- Two of these stand in a notch cut into the top of an oval boom. They carry a lift motor's plate and stiffen the notch's edges.
- Datum: boom axis, at the motor's centre.
- Boom: bore 53.6 mm wide and 69.6 high, each side true to within 0.35, wall 1.2. The notch is a circle of 102 diameter, open from the axis upward.
- The tube ends 65 mm ahead; a nose cone's spigot fills its last 12.
- Motor plate: lies at axis height, with four M4 screws on 44 across by 76 along.
- Motor controller: 35 wide, between the two rails, and must give its heat to them.
- Load per motor: 120 N upward and 3.5 N m about the vertical.
- Outdoors; vibration.
- 160 a year.

The rail takes threads, heat and vibration, so it is aluminium, 6061-T6. All its length has one section, which suits a bevelled bar: saw it, then drill and tap it in a jig.

The outer face follows the bore in three flats, 0.45 mm clear for glue and the tube's tolerance. The inner face stands 17.65 mm from the centre, leaving 0.15 mm beside the controller for a heat-conducting filler. Between them the bar is 8.7 mm wide at the top and 10 mm high.

A gap of 0.1 mm would be too little for the tube's tolerance. Where the bore is 0.35 mm narrow on a side, the rail would move in by 0.25 mm, and the controller would lack 0.1 mm of room there. The 0.45 mm still leaves 0.1 mm for glue at such a place. A jig holds the two rails 35.3 mm apart while epoxy paste sets in the gap, with the M3 screws only snug.

Each rail has two M4 threads for the plate, at 30 N a screw. Two M3 threads, 40 mm apart and square to the boom's wall, hold it while the glue sets and back it up afterwards. The motor's torque pushes each rail lengthwise with 3.5/0.044 = 80 N, or 40 N a screw. The lift adds 120/4 = 30 N across that, so a screw carries √(40² + 30²) = 50 N even without glue.

At 84 mm long it spans the M4 screws, and its front end stays 11 mm short of the cone's spigot.

The part in FreeCAD (millimetres):

```python
"""Front rail."""

import math
import FreeCAD as App
import Part
from FreeCAD import Vector

SIDES = (1, -1)
BOND = 0.15  # heat-conducting filler on each side of the controller
BOOM_W = 28
BOOM_H = 36
BOOM_WALL = 1.2
PLATE_SCREWS = (44, 76)
RAIL_HIGH, RAIL_GAP = 10, 0.45  # two bonded rails stiffen each notch's edges; the gap is for their glue and the bore's tolerance of 0.35
FRONT_RAIL = (84, 40)
ESC = (35, 77, 19)

BORE_W, BORE_H = BOOM_W - BOOM_WALL, BOOM_H - BOOM_WALL


def oval_x(half, high, z):
    return half * math.sqrt(1 - (z / high) ** 2)


def rail_seats(rail):
    """Where the screws of a right-hand rail bear on the boom, square to its wall."""
    x, z = oval_x(BOOM_W, BOOM_H, RAIL_HIGH / 2), -RAIL_HIGH / 2
    return [(Vector(x, k * rail[1] / 2, z), Vector(x / BOOM_W ** 2, 0, z / BOOM_H ** 2)) for k in SIDES]


RAIL_X = ESC[0] / 2 + BOND
RAIL_SECTION = [(RAIL_X, -RAIL_HIGH), *((oval_x(BORE_W - RAIL_GAP, BORE_H - RAIL_GAP, z), z) for z in (-RAIL_HIGH * f for f in (1, 0.75, 0.25, 0))), (RAIL_X, 0)]
RAIL_TAPS = [Vector(PLATE_SCREWS[0] / 2, k * PLATE_SCREWS[1] / 2, 0) for k in SIDES]
rail = FRONT_RAIL

points = [Vector(x, -rail[0] / 2, z) for x, z in RAIL_SECTION]
bar = Part.Face(Part.makePolygon(points + points[:1])).extrude(Vector(0, rail[0], 0))

holes = [Part.makeCylinder(2, RAIL_HIGH + 2, p + Vector(0, 0, 1), Vector(0, 0, -1)) for p in RAIL_TAPS]
holes += [Part.makeCylinder(1.5, BOOM_W / 2, p, -out) for p, out in rail_seats(rail)]

result = bar.cut(holes)
Part.show(result)
```
